We need a guard over a small belt drive at the end of a linear axis. Fitters remove it to change the belt, and it is the end of the unit that people see and lean on.

It stands on a flat plate of 146 × 62.5 mm, its corners rounded to 2.5 mm. Put the origin on the plate's face at the drive screw's centre; the plate runs from -31 to 115 mm lengthwise and 31.25 mm to each side. It has four M3 threads, 8.2 mm deep, at -26.5 and 110.5 mm, 26 mm to each side.

The screw's pulley, with a 24 mm hub, rises 26.5 mm at the origin. Four M5 heads, 5.6 mm high, stand at ±15 mm, 23 mm to each side; they are 8.5 mm across, and one has a 9 mm washer. To tension the belt, the plate slides under them by up to 1 mm lengthwise either way, and takes the guard along. At 80 mm stands the motor's pulley, 36 mm across up to 22.5 mm high, with a screw head of 8.5 mm up to 27.5 mm. The belt round both is 34 mm wide overall.

No load but knocks; 500 a year.

A shell this deep, with sunk screws, suits moulding, and 500 a year pays for a plain mould. ABS takes knocks and gives a clean visible face.

The outline follows the plate. At 34.5 mm high with a 2.2 mm wall, 2.6 mm under the raised flat band, the room inside is 31.9 mm at the middle, 4.4 mm above the tallest screw head.

Screws from the top face would have to be about 39 mm long. So the four corners are sunk to 16.7 mm below the top's middle, to seats 17.8 mm above the plate. An M3 × 25 screw then gets 7.2 mm of thread. The space under each seat is hollow, leaving it 2.5 mm thick, close to the wall, so the corners should not sink as they cool.

The guard must clear the M5 heads over the plate's whole travel, and this sets the corner radius (CORNER_R) at 4 mm. The wall round a sunk corner then stands 1.4 mm from the nearest washer, and 0.4 mm when the plate is 1 mm out. With a radius of 4.5 mm it would overlap the washer there by 0.1 mm. The M3 heads still have 1.2 mm round them.

All walls have 1° of draft. The recesses open upward and the hollows downward, so the mould needs no slides. The top slopes gently to a flat band 15 mm wide, and its rim is rounded.

The part in CadQuery (millimetres):

```python
"""Y belt cover."""

import math
import cadquery as cq

CLEARANCE = {2.5: 2.9, 3: 3.4, 4: 4.5, 5: 5.5, 6: 6.6}
CASE = (-31, 115)
CASE_W, CASE_R, COVER_H = 62.5, 2.5, 34.5
COVER_WALL, COVER_SEAT_T, COVER_DRAFT, COVER_EDGE_R, CROWN, BAND_W, BAND_IN, BAND_STEP = 2.2, 2.5, 1, 3, 5, 15, 31, 0.4
CORNER_IN, CORNER_Z, CORNER_R, CORNER_DEPTH = 4.5, 26, 4, 16.7  # the radius keeps the corners' walls off the M5 washer at full travel

MIDDLE = sum(CASE) / 2
CASE_L = CASE[1] - CASE[0]
BAND_L = CASE_L - 2 * BAND_IN  # between the centres of the band's round ends
CORNERS = [(x, y * CORNER_Z) for x in (CASE[0] + CORNER_IN, CASE[1] - CORNER_IN) for y in (-1, 1)]


def cover_form(wall=0.0):
    """The belt cover's outside, or with a wall the room in it; the rim lies on Z = 0 and X runs along it."""
    height, run = COVER_H - BAND_STEP - wall, 50
    shoulder = height - run * math.tan(math.radians(CROWN))
    wide = BAND_W + 2 * run
    outline = (
        cq.Sketch()
        .rect(CASE_L - 2 * wall, CASE_W - 2 * wall)
        .vertices()
        .fillet(CASE_R if not wall else 1.2)
    )
    crown = (
        cq.Workplane("XY", origin=(MIDDLE, 0, -1))
        .slot2D(BAND_L + wide, wide)
        .workplane(offset=shoulder + 1)
        .slot2D(BAND_L + wide, wide)
        .workplane(offset=height - shoulder)
        .slot2D(BAND_L + BAND_W, BAND_W)
        .loft(ruled=True)
    )
    return (
        cq.Workplane("XY", origin=(MIDDLE, 0, 0))
        .placeSketch(outline)
        .extrude(height, taper=COVER_DRAFT)
        .intersect(crown)
    )


def corner_form(grow, z0, z1, taper):
    """The four corners round the cover's screws, from z0 to z1."""
    r = CORNER_R + grow
    squares = (
        cq.Sketch()
        .push([(x + math.copysign(10, x - MIDDLE), y + math.copysign(10, y)) for x, y in CORNERS])
        .rect(20 + 2 * r, 20 + 2 * r)
        .reset()
        .vertices()
        .fillet(r)
    )
    return cq.Workplane("XY", origin=(0, 0, z0)).placeSketch(squares).extrude(z1 - z0, taper=taper)


def cover_recesses():
    return corner_form(0, COVER_H - CORNER_DEPTH, COVER_H + 1, -COVER_DRAFT)


def on_rim(edge):
    c = edge.Center()
    return c.z > COVER_H - 4.4 and (abs(c.y) > CASE_W / 2 - 0.8 or min(abs(c.x - x) for x in CASE) < 0.8)


def cover_skin():
    band = (
        cq.Workplane("XY", origin=(MIDDLE, 0, COVER_H - BAND_STEP))
        .slot2D(BAND_L + BAND_W - 0.2, BAND_W - 0.2)
        .extrude(BAND_STEP)
    )
    return cover_form().cut(cover_recesses()).edges().filter(on_rim).fillet(COVER_EDGE_R).union(band)


def cover_hollows():
    """The belt's room, the rooms under the screws' seats, and the screws' holes."""
    seat, room = COVER_H - CORNER_DEPTH, cover_form(COVER_WALL)
    return [
        room.cut(corner_form(COVER_WALL - 0.2, -1, COVER_H, -COVER_DRAFT)),
        room.intersect(corner_form(0, -1, seat - COVER_SEAT_T, COVER_DRAFT)),
        cq.Workplane("XY", origin=(0, 0, seat)).pushPoints(CORNERS).circle(CLEARANCE[3] / 2).extrude(-COVER_SEAT_T),
    ]


result = cover_skin()
for hollow in cover_hollows():
    result = result.cut(hollow)
```
